The suit's back support is a chain of short segments behind the child's spine. Please design the plain segment; we need 50 a year, scaled to each child.

Datum: the centre about which it turns on the segment below, which offers a spherical seat of 11.2 mm radius. The segment above brings a ball of 11 mm radius, centred 31.5 mm higher. Two 6 mm elastic cords run upright, 15.5 mm to each side of the datum, at 30 N each. Two stalled back drives can add 124 N of compression.

A steel link, 7 mm wide and 1.2 mm thick, lets each joint open by 2.6 mm. It hangs on a 3 mm cross pin at the upper segment's ball centre. It slides on a second pin 17 mm lower, and ends 23 mm below that centre. Each joint bends up to 2.5°. The child's back lies about 9 mm ahead of the datum.

The segment needs a ball below, a cup above and a path for the cords and links. I print it in PLA, because each child gets another scale. It lies on its flat front, so the 79 mm wings bend along the layers.

The ball has 11 mm radius and is cut flat 8 mm ahead of its centre, which keeps it off the child's back. The body ends 24 mm up, so the cup is 3.7 mm deep at its sides, and there it still holds a ball that has lifted 2.6 mm. Its front is relieved, so that nothing closes next to the skin. This relief and the scoop behind leave rims of only 1.0 and 0.3 mm, so fore and aft it is the link in its pocket that keeps a lifted ball over the cup. Beside the link's openings about 70 mm² of cup and ball meet, and they bear 60 + 124 = 184 N, under 3 MPa.

The cords get 6.6 mm holes. The link gets a pocket 7.6 by 1.8 mm under the cup, and the ball has a wider, stepped mouth in which the link can swing. A 0.4 mm step in the pocket's roof lets the printer bridge beside each pin hole. The wings slope above and below, so that neighbours can tilt sideways.

CAD program (build123d, mm):

```python
"""Vertebra."""

from dataclasses import dataclass
from functools import cache
from math import sqrt
from build123d import *

SPINE_BALL_R, SPINE_PLAY, SPINE_BACK, SPINE_FRONT, BUTTON_FROM, BUTTON_ROUND = 11, 0.2, -8, 8, -4, 1.5
BLEND_W, BLEND_H = 4, 1  # round the upper half of a button
VERTEBRA_PITCH, VERTEBRA_FOOT, VERTEBRA_TOP, WING_X = 31.5, -1, 24, 39.5
CHANNEL = [(18, -5.5), (21.5, SPINE_BACK)]
VERTEBRA_OUTLINE = [(22.5, VERTEBRA_FOOT), (WING_X, 5.5), (WING_X, 17.5), (27, VERTEBRA_TOP)]
VERTEBRA_PLAN = [*CHANNEL, (30, SPINE_BACK), (WING_X, 0), (WING_X, SPINE_FRONT)]
BACK_PITCH = 59
SCOOP_L = 6
CORD_HOLE_D = 6.6
CORD_X = 15.5
SKIN_CHAMFER = 0.8
CHECK_W = 7
CHECK_PLAY = 0.3
CHECK_SLOT_AT = 17
CHECK_SLOT_L = 2.3
CHECK_POCKET, CHECK_MOUTH = (CHECK_W + 2 * CHECK_PLAY, 1.8), [(8.4, 2.6, 4.2), (10, 5, -4)]  # width and depth; the mouth has two steps, each with its top
CHECK_PIN_D, CHECK_PIN_L, CHECK_PIN_SUNK, BRIDGE_STEP = 3, 10, 1, 0.4
CUP_RELIEF_FROM, CUP_RELIEF_R = 4.5, 12.7  # a cup opens toward the wearer, so that nothing closes next to the skin
LEAD_IN = 0.4
RAIL_TRAVEL = 75


@dataclass(frozen=True)
class Arm:
    side: int
    abduction: float
    inward_turn: float
    flexion: float
    cuff_at: float
    cuff_turn: float
    cuff_tilt: float
    forearm_cuff_at: float
    forearm_cuff_turn: float
    rail_stop_at: float


ARMS = {"left": Arm(-1, 26.5, 50, 83, 65, -3, 2, 118, -20, 0), "right": Arm(1, 7, 0, 22, 70, -7, 7, 133, 0, RAIL_TRAVEL)}
SIDES = {name: arm.side for name, arm in ARMS.items()}
ON_BASE = (Align.CENTER, Align.CENTER, Align.MIN)
FROM_TOP = (Align.CENTER, Align.CENTER, Align.MAX)
CHECK_PIN_SEATS = [Plane((0, SPINE_FRONT - CHECK_PIN_SUNK, z), z_dir=(0, 1, 0)) for z in (-CHECK_SLOT_AT, 0)]


def cut_cord_holes(low, high, d=CORD_HOLE_D):
    with Locations(*[(side * CORD_X, 0, low) for side in SIDES.values()]):
        Cylinder(d / 2, high - low, align=ON_BASE, mode=Mode.SUBTRACT)


def cut_cup(z, flare=8, lean=0, scoop=SCOOP_L):
    """The seat of the next segment's ball, and the scoop behind it."""
    with Locations(Plane((0, 0, z), z_dir=(0, 1, 0))):
        Sphere(SPINE_BALL_R + SPINE_PLAY, mode=Mode.SUBTRACT)
    with Locations(Pos(Z=z) * Rot(X=90 + lean) * Pos(Z=2.5)):
        Cone(SPINE_BALL_R - 0.5, SPINE_BALL_R + flare, scoop, align=ON_BASE, mode=Mode.SUBTRACT)


def cut_pin_hole(place, width, depth):
    """A check pin's hole across a pocket of this width and depth. A step in the pocket's roof lets the printer bridge beside the hole first."""
    with Locations(place):
        Cylinder(CHECK_PIN_D / 2, CHECK_PIN_L, align=FROM_TOP, mode=Mode.SUBTRACT)
        Cone(CHECK_PIN_D / 2, CHECK_PIN_D / 2 + 2 * LEAD_IN, 2 * CHECK_PIN_SUNK, align=ON_BASE, mode=Mode.SUBTRACT)
    with Locations((0, 0, place.origin.Z)):
        Box(width, depth / 2 + BRIDGE_STEP, CHECK_PIN_D, align=(Align.CENTER, Align.MAX, Align.CENTER), mode=Mode.SUBTRACT)


def cut_check_pocket(z):
    """Under the cup at this height: the pocket that guides a check link, the hole for its pin, and the cup's relief."""
    with Locations((0, 0, z)):
        Box(*CHECK_POCKET, CHECK_SLOT_AT + CHECK_SLOT_L + CHECK_W / 2 + 2 * CHECK_PLAY, align=FROM_TOP, mode=Mode.SUBTRACT)
        cut_pin_hole(CHECK_PIN_SEATS[0], *CHECK_POCKET)
        with Locations(Plane((0, SPINE_FRONT, 0), z_dir=(0, 1, 0))):
            Cone(SPINE_BALL_R - 1, CUP_RELIEF_R, SPINE_FRONT - CUP_RELIEF_FROM, align=FROM_TOP, mode=Mode.SUBTRACT)


def cut_check_mouth():
    """In a segment's ball: the mouth in which its check link swings, and the hole for its pin."""
    for width, depth, top in CHECK_MOUTH:
        with Locations((0, 0, top)):
            Box(width, depth, top + SPINE_BALL_R, align=FROM_TOP, mode=Mode.SUBTRACT)
    cut_pin_hole(CHECK_PIN_SEATS[1], *CHECK_MOUTH[0][:2])


def border(faces):
    """The edges round a patch of faces."""
    edges = [edge for face in faces for edge in face.edges()]
    return [edge for edge in edges if sum(edge.is_same(other) for other in edges) == 1]


@cache
def spine_ball():
    """The ball at a segment's foot: flat in front, and a round button behind."""
    flat_r, button_r = (sqrt(SPINE_BALL_R**2 - y**2) for y in (SPINE_FRONT, BUTTON_FROM))
    with BuildPart(mode=Mode.PRIVATE) as ball:
        with BuildSketch():
            with BuildLine():
                Polyline((flat_r, SPINE_FRONT), (0, SPINE_FRONT), (0, SPINE_BACK), (button_r, SPINE_BACK), (button_r, BUTTON_FROM))
                ThreePointArc((button_r, BUTTON_FROM), (SPINE_BALL_R, 0), (flat_r, SPINE_FRONT))
            make_face()
        revolve(axis=Axis.Y)
        fillet(ball.edges().filter_by(GeomType.CIRCLE).sort_by(Axis.Y)[0], BUTTON_ROUND)
    return ball.part


@cache
def button_blend():
    """The channel's floor sweeps up to the button."""
    floor, button_r = CHANNEL[0][1], sqrt(SPINE_BALL_R**2 - BUTTON_FROM**2)
    with BuildPart(mode=Mode.PRIVATE) as blend:
        with BuildSketch():
            with BuildLine():
                Polyline((button_r, floor - BLEND_H), (button_r - 1, floor), (button_r + BLEND_W, floor))
                TangentArc((button_r + BLEND_W, floor), (button_r, floor - BLEND_H), tangent=(-1, -0.1))
            make_face()
        revolve(axis=Axis((0, 0, 0), (0, -1, 0)), revolution_arc=180)
    return blend.part


def segment_blank(outline, plan):
    """What the outline and the plan have in common, with the edges of its front broken."""
    with BuildPart(mode=Mode.PRIVATE) as blank:
        for plane, half, mode in ((Plane.XZ, outline, Mode.ADD), (Plane.XY, plan, Mode.INTERSECT)):
            with BuildSketch(plane):
                Polygon(*half, *((-x, y) for x, y in reversed(half)), align=None)
            extrude(amount=BACK_PITCH, both=True, mode=mode)
        chamfer(border(blank.faces().filter_by(lambda face: face.normal_at().Y > 0.5)), SKIN_CHAMFER)
    return blank.part


with BuildPart() as part:
    add([segment_blank(VERTEBRA_OUTLINE, VERTEBRA_PLAN), spine_ball(), button_blend()])
    cut_cup(VERTEBRA_PITCH)
    cut_check_pocket(VERTEBRA_PITCH)
    cut_check_mouth()
    cut_cord_holes(VERTEBRA_FOOT, VERTEBRA_TOP)

result = part.part
```
